Design the output spindle of a rotary actuator, 1,500 a year. It turns through 330° in a greased, closed chamber. Heights are from its lower end, in mm.

- Lower bearing: bore 17, height 0 to 5.
- Stop pin: 5 diameter, 24 long, radial at 10, tip at radius 19.
- Ring gear: bore 19, slid on from below; its back face seats at 27. Four M2.5 screws and a 3 mm dowel on a 24.5 circle, the dowel 45° from a screw.
- Upper bearing: bore 25, from 36.5 to 43.5, fitted from above; its inner ring is 28.8 across.
- Output face at 48.5, beyond a fixed 24.4 bore from 44.5 to 47: tooling with an 11 mm pilot, 3 long, and five M3 screws on a 17 circle, one of them opposite the stop pin's tip.

Loads: 1.7 N m; 50 N down and 150 N sideways, both 25.5 above the output face. Hitting the end stop puts about 2.4 kN on the pin.

Bearings and gear must share one axis, so the spindle is a single piece of 42CrMo4, turned and then ground on all its seats. Reliefs 1 mm wide give the grinding wheel room to run out.

Diameters step down from a 30 mm hub in both directions. The gear and lower bearing slide on from below, and the upper bearing from above, over a 24 mm output flange. That flange clears the fixed bore by 0.2 mm. A 28 mm shoulder supports the upper bearing's inner ring without reaching past it.

The hub is 8.5 mm thick, enough for the gear's blind threads and its dowel hole.

Sideways load hardly stresses the shaft: the lower bearing's 150 × 34/37.5 = 136 N acts 24.5 mm from the 18.5 mm relief under the hub, which gives about 5 MPa. The stop is harsher, so its pin sits 14.3 mm deep in the solid lower shaft. The hole goes right through, so a damaged pin can be driven out.

The model, in CadQuery:

```python
"""Spindle, its lower end at z = 0. Sizes ending in _Z are heights over the actuator's base, 6 mm below that end."""

import math
import cadquery as cq

HEIGHT = 46
EDGE = 0.3
LEAD_IN = 0.5
K5 = 0.005
CLOSE = 0.01  # play of the ground pilots that centre the gears
PITCH = {2.5: 0.45, 3: 0.5, 4: 0.7}
DRILL_POINT = 140
MOUTH = 0.2  # chamfer of a tapped hole
SHIM_T = 0.3
RECESS_DEPTH = 1
RECESS_Z = HEIGHT - RECESS_DEPTH
PLATE_Z = RECESS_Z + SHIM_T
SPIGOT_H = 2.8
FLANGE_D = 24
FLANGE_Z = 54.5
FLANGE_M = 3
FLANGE_SCREWS = 5
FLANGE_PCD = 17
FLANGE_TAP = 6
PILOT_D = 11
PILOT_DEPTH = 8
FLAT_ANGLE = 180  # the first output screw stands opposite the stop pin's tip
UPPER_BORE = 25
UPPER_W = 7
LOWER_BORE = 17
LOWER_W = 5
UPPER_Z, LOWER_Z = PLATE_Z - SPIGOT_H, 6
RING_BORE = 19
RING_WEB = 3.5
RING_Z = 33
RING_M = 2.5
RING_SCREWS = 4
RING_PCD = 24.5
RING_TAP = 5.5
DOWEL_D = 3
DOWEL_IN = 4.5
DOWEL_ANGLE = 45
DOWEL_PRESS, DOWEL_REAM, DOWEL_PILOT = 0.02, 0.2, 0.6  # a dowel's seat and its pilot hole are so much under size, and the pilot hole goes so much deeper
SPINDLE_D, HUB_D, SHOULDER_D, SHOULDER_H = 18.6, 30, 28, 1
RELIEF_W, RELIEF = 1, 0.25
SPINDLE_L = FLANGE_Z - LOWER_Z
HUB_AT, JOURNAL_AT = RING_Z - LOWER_Z, UPPER_Z - LOWER_Z
PILOT_AT = HUB_AT - RING_WEB - LEAD_IN
STOP_PIN_D = 5
STOP_PIN_Z = 16


def tan(degrees):
    return math.tan(math.radians(degrees))


def polar(r, degrees):
    return r * math.cos(math.radians(degrees)), r * math.sin(math.radians(degrees))


def half_section(*corners):
    """The section of a turned piece, from (diameter, z) corners."""
    return cq.Workplane("XZ").polyline([(d / 2, z) for d, z in corners]).close()


def drill_depth(m, depth):
    """How deep the core hole of a blind thread goes."""
    return depth + 3 * PITCH[m]


def tapped_hole(m, depth):
    """A blind thread below z = 0, with its chamfer, core hole and drill point."""
    core, deep = m - PITCH[m], drill_depth(m, depth)
    return half_section((0, 0), (m + 2 * MOUTH, 0), (m, -MOUTH), (m, -depth), (core, -depth), (core, -deep),
                        (0, -deep - core / 2 / tan(DRILL_POINT / 2))).revolve().val()


def dowel_hole(depth):
    """A blind reamed hole below z = 0; the pilot hole goes on for chips and air."""
    d, core, deep = DOWEL_D - DOWEL_PRESS, DOWEL_D - DOWEL_REAM, depth + DOWEL_PILOT
    return half_section((0, 0), (d + 2 * MOUTH, 0), (d, -MOUTH), (d, -depth), (core, -depth), (core, -deep),
                        (0, -deep - core / 2 / tan(DRILL_POINT / 2))).revolve().val()


def at_each(places, hole):
    """The hole at each point of a workplane."""
    return places.eachpoint(lambda place: hole.moved(place), useLocalCoordinates=True)


lower, pilot, upper = LOWER_BORE + K5, RING_BORE - CLOSE, UPPER_BORE + K5
spindle = half_section(
    (0, 0), (lower - 2 * LEAD_IN, 0), (lower, LEAD_IN), (lower, LOWER_W),
    (SPINDLE_D, LOWER_W), (SPINDLE_D, PILOT_AT),
    (pilot, PILOT_AT + LEAD_IN), (pilot, HUB_AT),
    (HUB_D - 2 * EDGE, HUB_AT), (HUB_D, HUB_AT + EDGE),
    (HUB_D, JOURNAL_AT - SHOULDER_H - EDGE), (HUB_D - 2 * EDGE, JOURNAL_AT - SHOULDER_H),
    (SHOULDER_D, JOURNAL_AT - SHOULDER_H), (SHOULDER_D, JOURNAL_AT),
    (upper, JOURNAL_AT), (upper, JOURNAL_AT + UPPER_W),
    (FLANGE_D, JOURNAL_AT + UPPER_W + LEAD_IN), (FLANGE_D, SPINDLE_L - LEAD_IN), (FLANGE_D - 2 * LEAD_IN, SPINDLE_L),
    (PILOT_D + 2 * LEAD_IN, SPINDLE_L), (PILOT_D, SPINDLE_L - LEAD_IN),
    (PILOT_D, SPINDLE_L - PILOT_DEPTH), (0, SPINDLE_L - PILOT_DEPTH),
).revolve()

for d, z in ((lower, LOWER_W - RELIEF_W), (pilot, HUB_AT - RELIEF_W), (upper, JOURNAL_AT)):  # reliefs for the grinding wheel
    spindle = spindle.cut(
        half_section((d - 2 * RELIEF, z), (d, z), (d, z + RELIEF_W), (d - 2 * RELIEF, z + RELIEF_W)).revolve())

top = cq.Workplane("XY", origin=(0, 0, SPINDLE_L))
floor = cq.Workplane(cq.Plane((0, 0, HUB_AT), (1, 0, 0), (0, 0, -1)))
spindle = (
    spindle
    .cut(at_each(top.polarArray(FLANGE_PCD / 2, FLAT_ANGLE, 360, FLANGE_SCREWS), tapped_hole(FLANGE_M, FLANGE_TAP)))
    .cut(at_each(floor.polarArray(RING_PCD / 2, 0, 360, RING_SCREWS), tapped_hole(RING_M, RING_TAP)))
    .cut(at_each(floor.pushPoints([polar(RING_PCD / 2, DOWEL_ANGLE)]), dowel_hole(DOWEL_IN)))
    .copyWorkplane(cq.Workplane("YZ", origin=(SPINDLE_D / 2, 0, STOP_PIN_Z - LOWER_Z)))
    .pushPoints([(0, 0)])
    .cskHole(STOP_PIN_D - DOWEL_PRESS, STOP_PIN_D + 2 * MOUTH, 90, SPINDLE_D + 1)  # through: the pin can be driven out
)

result = spindle
```
